At each shoulder of a walking toy, a crank on the end of the shaft carries the foreleg and drives a link to the hind leg. Both turn about the same axis, 3 mm off the shaft's. Distances run outward from the toy's middle.

- Shaft: 3 mm, ending at 17.2; a flat 1 mm from the axis over the last 5.5. The bearing ends at 10.9.
- Link: 1.5 thick, from 15.9 to 17.4. Its eye will be bored to suit. It goes on before the crank is fitted, and must not come off outward; a fixed ring stops it inward.
- Shell: a round window of 12 about the shaft, from 17.6 to 19.
- Foreleg: a bore of 5.2 from 19.4 to 24, kept by a washer-head tapping screw 2.3 by 8, without being clamped.

Torque is up to 35 mN m, and a child who forces the paw may load the leg's bore with 240 N. 600,000 a year.

The shaft ends inside the link's plane, so a plain pin can't carry the link. An eccentric does, large enough to hold the shaft's bore: 11.2 across, with 1.1 mm left at its thin side. The link slips on over the hub, which lies within the eccentric's outline.

Beyond it a cap, 11.2 across and centred on the shaft, fills the shell's window and overhangs one side of the link's eye by nearly 3 mm, so the link stays on. The leg's pin is 5 mm and ends at 24.2, so the screw bottoms on it and leaves the leg 0.2 mm free. With 240 N at 2.8 mm from the cap it bends at 56 MPa, close to acetal's 60.

The shaft sits in a D bore with 0.06 mm of press. Its flat faces the pin, which leaves 1.1 mm between bore and screw hole; a full round would leave 0.6. Moulded acetal makes it one piece, on which link and leg turn well.

The model, in build123d:

```python
"""Crank. Z runs outward from the hub's inner face. The link goes over the hub onto an eccentric, so that the shaft can reach through to the foreleg's pin"""

import math
from build123d import *

DRAFT = 0.6
PLAY = 0.2
TIGHT = 0.06
SLOPE = math.tan(math.radians(DRAFT))
THROW = 3
LEG_Y = 19.4
LINK_Y = 15.9
LINK_T = 1.5
PIN_D = 5
HUB_L = 4.6
ECCENTRIC_D = 11.2
LEG_SCREW_L = 8
CAP_D = 11.2
CAP_T = 1.3
PIN_END = LEG_Y + HUB_L + PLAY  # the leg screws bottom here, and leave the legs free
SHAFT_D = 3
SHAFT_L = 34.4
FLAT, FLAT_L = 1, 5.5  # a flat at each end of the shaft, on opposite sides, sets the cranks half a turn apart: its distance from the axis, its length
CRANK_Y = 11.1
PILOT = 1.8


def bore(d, length, lead=0.2):
    """A hole along Z from 0, with a lead-in at each end."""
    with BuildPart() as part:
        with BuildSketch(Plane.XZ):
            r = d / 2
            Polygon((0, 0), (r + lead, 0), (r, lead), (r, length - lead), (r + lead, length), (0, length), align=None)
        revolve(axis=Axis.Z)
    return part.part


def crank_bore():
    """A D bore for the shaft's end, with its flat toward the crank pin. It starts round, and a ramp leads the flat in."""
    depth, flat = SHAFT_L / 2 - CRANK_Y, FLAT - TIGHT / 2
    start = depth - FLAT_L + PLAY
    with BuildPart() as part:
        add(bore(SHAFT_D - TIGHT, depth + 1, 0.3))
        with BuildSketch(Plane.XZ):
            Polygon((SHAFT_D, depth + 1), (-SHAFT_D, depth + 1), (-SHAFT_D, depth), (flat, depth), (flat, start + 0.6), (flat + 0.6, start), (SHAFT_D, start), align=None)
        extrude(amount=SHAFT_D, both=True, mode=Mode.SUBTRACT)
    return part.part


face, end, up = LINK_Y - CRANK_Y, PIN_END - CRANK_Y, (Align.CENTER, Align.CENTER, Align.MIN)
top, hub = face + LINK_T, ECCENTRIC_D / 2 - THROW
with BuildPart() as part:
    with Locations((0, 0, top + PLAY)):  # the cap
        Cylinder(CAP_D / 2, CAP_T, rotation=(0, 0, 180), align=up)
    chamfer(part.edges().sort_by(Axis.Z)[-1], 0.5)
    with BuildSketch(Plane.XY.offset(top)):
        Circle(CAP_D / 2)
        with Locations((THROW, 0)):
            Circle(ECCENTRIC_D / 2, mode=Mode.INTERSECT)
    extrude(amount=PLAY)
    with Locations((THROW, 0, face)):
        Cylinder(ECCENTRIC_D / 2, LINK_T, align=up)
    Cone(hub - 0.1, hub - 0.05, face, align=up)
    with Locations((THROW, 0, face - CAP_T)):  # a boss closes the screw's hole
        Cone(2, 2.1, CAP_T, align=up)
    with Locations((THROW, 0, top)):
        Cone(PIN_D / 2, PIN_D / 2 - (end - top) * SLOPE, end - top, align=up)
    chamfer(part.edges().sort_by(Axis.Z)[-1], 0.3)
    with Locations((THROW, 0, end)):
        CounterSinkHole(PILOT / 2, PILOT / 2 + 0.2, LEG_SCREW_L + 0.5, 90)
    add(crank_bore(), mode=Mode.SUBTRACT)

result = part.part
```
